- Closes the back of a hollow robot beam that houses a stepper motor, cables and a plug. It comes off whenever the moving leads are changed.
- Opening: 426 between the columns, 135 high.
- Datum: middle of the beam. M3 threads in the beam's rear lips at x −190, 0 and 190, 59.5 above and below the middle.
- The motor, 56.4 square and rated 2.8 A, is centred at x 183. Its back ends 2.5 mm short of the cover, and its heat has to get out.
- No load. Workshop air, no splashing from behind.
- 500 a year.

With a motor 2.5 mm behind it, the cover has to stay flat and let air through. It is a plain sheet of 1.5 mm 6061, 425.6 x 135, laser-cut and powder-coated, with 0.2 mm free at each column.

Six upright slots, 4 x 70 at 10 mm pitch, are centred from x 148 to 198, most of them over the motor. Together they open about 1,660 mm². They are taller than the motor, so air can enter below it and leave above. The laser cuts them in the same run as the outline, so they need no tool.

Six M3 screws in 3.4 mm holes hold the long edges to the lips. They are all reached from behind, which makes the leads a short job.

The part in CadQuery (millimetres):

```python
"""Beam rear cover."""

import cadquery as cq

CLEARANCE = {3: 3.4, 4: 4.5, 5: 5.5, 6: 6.6, 8: 9}
SHEET = 1.5
BASE_W = 480
COLUMN_W = 27
BEAM_L = BASE_W - 2 * COLUMN_W
BEAM_H = 135
REAR_SCREW_X, REAR_SCREW_Y = (-190, 0, 190), 59.5
MOTOR_X = 183

cover = (
    cq.Workplane("XY")
    .box(BEAM_L - 0.4, BEAM_H, SHEET, centered=(True, True, False))
    .edges("|Z")
    .fillet(1)
    .faces(">Z")
    .workplane(origin=(0, 0, 0))
    .pushPoints([(x, y) for x in REAR_SCREW_X for y in (-REAR_SCREW_Y, REAR_SCREW_Y)])
    .hole(CLEARANCE[3])
)

# vents behind the motor
cover = (
    cover.faces(">Z")
    .workplane(origin=(MOTOR_X - 10, 0, 0))
    .rarray(10, 1, 6, 1)
    .slot2D(70, 4, 90)
    .cutThruAll()
)

result = cover
```
